- Mounts a satellite survey antenna on top of a robot's mast.
- Datum: top face of the mast's bar, a 40 mm profile with an 8 mm slot. An M6 nut in the slot has its thread from 2.3 to 9.5 mm below the face; the slot's floor is at 12.2 mm.
- Antenna: 0.37 kg, 150 mm across, with a 5/8-11 thread 18 mm deep in a flat foot of 40 mm diameter. It is 62 mm tall.
- A branch may knock the antenna's top sideways with 100 N.
- The antenna is screwed on and off by hand. The mount must stay tight on the bar meanwhile.
- Weather: rain, -10 to 40 °C. We need 500 a year.

The antenna's top comes 80 mm above the bar, so the knock gives 100 N x 80 mm = 8 N m, and an M6 thread alone would bend under it. So the stud has a 30 mm shoulder that is pulled down on the bar. Over its smallest half width, 13.5 mm at the spanner flats, the knock adds only about 590 N to the screw, or 36 MPa in the 4.6 mm relief behind the thread.

The M6 end is 10 mm long: through the nut's whole thread, and 2 mm short of the slot's floor. Above the neck a 50 mm disc, 8 mm thick, supports the antenna's 40 mm foot. The 5/8-11 end stands 15 mm above it, so it can't bottom in an 18 mm thread before the foot seats.

Two flats, 27 mm apart and 9 mm high, are milled on the neck. A thin spanner, at most 9 mm thick, tightens the stud on the bar, and can hold it while the antenna is unscrewed. Most ordinary 27 mm spanners are thicker, and don't go on between the bar and the disc.

All the rest is round, so it is turned from bar. 42CrMo4 keeps the small M6 end strong when it is tightened, and zinc protects it from rain.

CAD program (build123d, mm):

```python
"""Antenna stud."""

from build123d import *

STUD_NECK = 30
STUD_DISC = 50
STUD_THREAD = 15.875
STUD_FLATS, STUD_FLATS_L = 27, 9
STUD_FOOT = [(2.3, -10), (3, -9.3), (3, -2), (2.3, -2), (2.3, 0), (STUD_NECK / 2, 0), (STUD_NECK / 2, 10), (STUD_DISC / 2, 10)]
STUD_HEAD = [(STUD_DISC / 2, 18), (6.3, 18), (6.3, 22.2), (STUD_THREAD / 2, 22.2), (STUD_THREAD / 2, 31.4), (6.3, 33)]
LOW = (Align.CENTER, Align.CENTER, Align.MIN)

with BuildPart() as stud:
    with BuildSketch(Plane.XZ):
        Polygon((0, STUD_FOOT[0][1]), *STUD_FOOT, *STUD_HEAD, (0, STUD_HEAD[-1][1]), align=None)
    revolve(axis=Axis.Z)
    with GridLocations(0, STUD_FLATS + 10, 1, 2):  # spanner flats
        Box(STUD_NECK, 10, STUD_FLATS_L, align=LOW, mode=Mode.SUBTRACT)

result = stud.part
```
